A servo measures its output angle with a potentiometer, and this piece must turn the potentiometer's shaft with the output gear, without any play. It sits in a pocket in the gear's underside, round-ended, 5.2 x 3.8 mm and 5.2 mm deep. The shaft's end, a blade 3 mm wide and 1.5 mm thick with its flats bevelled by 0.3 mm, reaches 1.6 mm up into the pocket on the same axis. The gear is lowered on to it blind, up to 20 degrees out of line. The only load is the potentiometer's own friction, at -20 to +60 C, and 30,000 sets are built each year.

A rigid slot would need clearance, so two jaws are sprung on to the blade. Acetal suits this: it is springy, slides well and moulds to fine detail.

The jaws are 3.1 mm long, 2.8 mm wide and 0.8 mm thick. Their 1.4 mm gap opens by 0.05 mm a side on the blade. At 2,700 MPa stiffness and a 2.55 mm lever, each jaw presses with about 3 N. They stand at least 0.1 mm off the pocket's walls, so they are free to spread.

The mouth flares to 2.2 mm. At 20 degrees off, the blade's bevelled tip reaches 0.45 cos 20 + 1.4 sin 20 = 0.9 mm from the middle, inside the 1.1 mm half-mouth, so the funnel turns it into line.

Above the jaws, a plug 0.06 mm larger than the pocket holds by its press. A groove across its top keeps the walls near 1.1 mm, so it cools evenly.

The model, in FreeCAD:

```python
"""Drive insert. A plug, grooved to even walls, with two jaws. Their tips stand on z = 0, as moulded, before the blade spreads them."""

import FreeCAD as App
import Part
from FreeCAD import Vector

EDGE_R = 0.25
LEAD_IN = 0.3
POCKET_L, POCKET_W, INSERT_H, INSERT_WALL, INSERT_GRIP = 5.2, 3.8, 5.2, 1.1, 0.06
JAW_L, JAW_W, JAW_T, JAW_ROOM, JAW_GAP, JAW_MOUTH, JAW_FUNNEL, JAW_PAD = 3.1, 2.8, 0.8, 1.7, 1.4, 2.2, 0.45, 0.2

room, outer = JAW_ROOM / 2, JAW_ROOM / 2 + JAW_T

# Plug
r = (POCKET_W + INSERT_GRIP) / 2
c = (POCKET_L + INSERT_GRIP) / 2 - r
slot = Part.Wire([
    Part.LineSegment(Vector(-c, -r, JAW_L), Vector(c, -r, JAW_L)).toShape(),
    Part.Arc(Vector(c, -r, JAW_L), Vector(c + r, 0, JAW_L), Vector(c, r, JAW_L)).toShape(),
    Part.LineSegment(Vector(c, r, JAW_L), Vector(-c, r, JAW_L)).toShape(),
    Part.Arc(Vector(-c, r, JAW_L), Vector(-c - r, 0, JAW_L), Vector(-c, -r, JAW_L)).toShape(),
])
plug = Part.Face(slot).extrude(Vector(0, 0, INSERT_H - JAW_L))
plug = plug.makeChamfer(LEAD_IN, [e for e in plug.Edges if e.CenterOfMass.z > INSERT_H - 0.01])

# Groove
groove_w = POCKET_W - 2 * INSERT_WALL
floor = JAW_L + INSERT_WALL
plug = plug.cut(Part.makeBox(2 * POCKET_L, groove_w, INSERT_H - floor + 1, Vector(-POCKET_L, -groove_w / 2, floor)))

# Jaws
points = [(JAW_MOUTH / 2, 0), (outer, 0), (outer, JAW_L), (room - EDGE_R, JAW_L), (room, JAW_L - EDGE_R), (room, 2 * JAW_FUNNEL + JAW_PAD),
          (JAW_GAP / 2, JAW_FUNNEL + JAW_PAD), (JAW_GAP / 2, JAW_FUNNEL)]
profile = Part.makePolygon([Vector(-JAW_W / 2, y, z) for y, z in points + points[:1]])
jaw = Part.Face(profile).extrude(Vector(JAW_W, 0, 0))

result = plug.multiFuse([jaw, jaw.mirror(Vector(0, 0, 0), Vector(0, 1, 0))]).removeSplitter()
Part.show(result)
```
